Between the pitch motor and the yaw motor of a stabilised drone camera sits one small bracket, 2,000 a year. From the point where the axes cross, in mm with x forward, y left and z up, the pitch motor's turning face is at y 28, 20 across, with three M1.6 threads on a 14 mm circle and a 4 mm hollow shaft; the yaw motor, 14 across, stands on the bracket at z 4.5 with three M1.6 threads on a 9 mm circle and its lead coming down the middle. The bracket carries about 40 g of camera, whose corners swing out to y 24.5. It must end the pitch travel at 124° each way against a fixed block behind the axis, 73° wide, between radii 10.5 and 12.4 and from y 31 to 36, under the motor's 0.018 N m.

The bracket is an L: a disc on the pitch motor, and an arm from it that ends in a round seat for the yaw motor. Disc and arm are 2 mm thick, which leaves the disc's inner face at y 25.9, clear of the camera's corners. The arm is 8 mm wide. With 40 g hung 26 mm out, it sees 0.4 x 26 / 5.3 = 2 MPa, so stiffness and casting set its thickness, not strength.

A finger on the disc's rim makes the stop. It is 40° wide, so with the 73° block it leaves 124° each way. It reaches to y 33.5 and so overlaps the block by 2.5 mm; the motor's peak torque presses it with 0.018 / 0.0115 = 1.6 N.

Die casting in A380 gives finger, faces and screw holes in one shot, with a slide for the pitch motor's side. Holes on both axes let the leads through.

The part in CadQuery (millimetres):

```python
"""Yoke. From the pitch motor into the camera, where it carries the yaw motor."""

import math
import cadquery as cq

DRAFT = 1  # degrees
CLEAR = {1.6: 1.8, 2: 2.3, 2.2: 2.5, 2.5: 2.8, 3: 3.3}  # clearance holes
PITCH_MOTOR = (20, 8, 14, 1.6, 4, (0, -30))
YAW_MOTOR = (14, 7.5, 9, 1.6, 3, (30, 60))
STATOR, ROTOR = 0, 1
PITCH_Y = 36
YOKE_D, YOKE_T, YOKE_W, YOKE_Z = 25, 2, 8, 4.5
PITCH_STOP = (10.5, 12.4, 40, 5.5, 5)


def slope(depth, degrees=DRAFT):
    return depth * math.tan(math.radians(degrees))


def polar(radius, count, start=0):
    return [(radius * math.cos(a), radius * math.sin(a)) for a in (math.radians(start + 360 * k / count) for k in range(count))]


def sector(inner, outer, angle, y, inset=0):
    """The outline of a ring's sector around +x, with all its sides moved in by the inset."""
    inner, outer = inner + inset, outer - inset
    a, b = (angle / 2 - math.degrees(math.asin(inset / radius)) for radius in (inner, outer))
    return (
        side(y)
        .moveTo(*polar(inner, 1, -a)[0])
        .lineTo(*polar(outer, 1, -b)[0])
        .threePointArc((outer, 0), polar(outer, 1, b)[0])
        .lineTo(*polar(inner, 1, a)[0])
        .threePointArc((inner, 0), polar(inner, 1, -a)[0])
        .close()
        .val()
    )


def level(z):
    return cq.Workplane("XY", origin=(0, 0, z))


def side(y):
    """Sketches in x and z."""
    return cq.Workplane("XZ", origin=(0, y, 0))


def motor_screws(motor, end):
    return polar(motor[2] / 2, 3, motor[5][end])


YOKE_Y = PITCH_Y - PITCH_MOTOR[1]

r = YAW_MOTOR[0] / 2 - 0.5
disc = side(YOKE_Y).circle(YOKE_D / 2).extrude(YOKE_T + 0.2, taper=8)
ridge, middle = YOKE_Y - YOKE_T - 0.06, YOKE_Z - YOKE_T / 2  # the inner face is drafted both ways from the arm
face = [(ridge + slope(abs(z), 0.6), middle + z) for z in (-YOKE_D, 0, YOKE_D)]
disc = disc.intersect(
    cq.Workplane("YZ")
    .polyline([*face, (YOKE_Y, middle + YOKE_D), (YOKE_Y, middle - YOKE_D)])
    .close()
    .extrude(YOKE_D, both=True)
)

arm = (
    level(YOKE_Z)
    .circle(r)
    .extrude(-YOKE_T)
    .union(level(YOKE_Z).center(0, (YOKE_Y - 1) / 2).rect(YOKE_W, YOKE_Y - 1).extrude(-YOKE_T))
)

inner, outer, angle, length, _ = PITCH_STOP
stop = cq.Workplane(
    obj=cq.Solid.makeLoft(
        [
            sector(inner, outer, angle, YOKE_Y),
            sector(inner, outer, angle, YOKE_Y + length, slope(length)),
        ],
        True,
    )
)

pitch_holes = (
    side(YOKE_Y)
    .pushPoints(motor_screws(PITCH_MOTOR, ROTOR))
    .circle(CLEAR[1.6] / 2)
    .extrude(YOKE_T + 0.2)
    .union(side(YOKE_Y).circle(4 / 2).extrude(YOKE_T + 0.2))
)
yaw_holes = (
    level(YOKE_Z)
    .pushPoints(motor_screws(YAW_MOTOR, STATOR))
    .circle(CLEAR[1.6] / 2)
    .extrude(-YOKE_T)
    .union(level(YOKE_Z).circle((YAW_MOTOR[4] + 0.5) / 2).extrude(-YOKE_T))  # for the yaw motor's lead
)

result = disc.union(arm).union(stop).cut(pitch_holes).cut(yaw_holes)
```
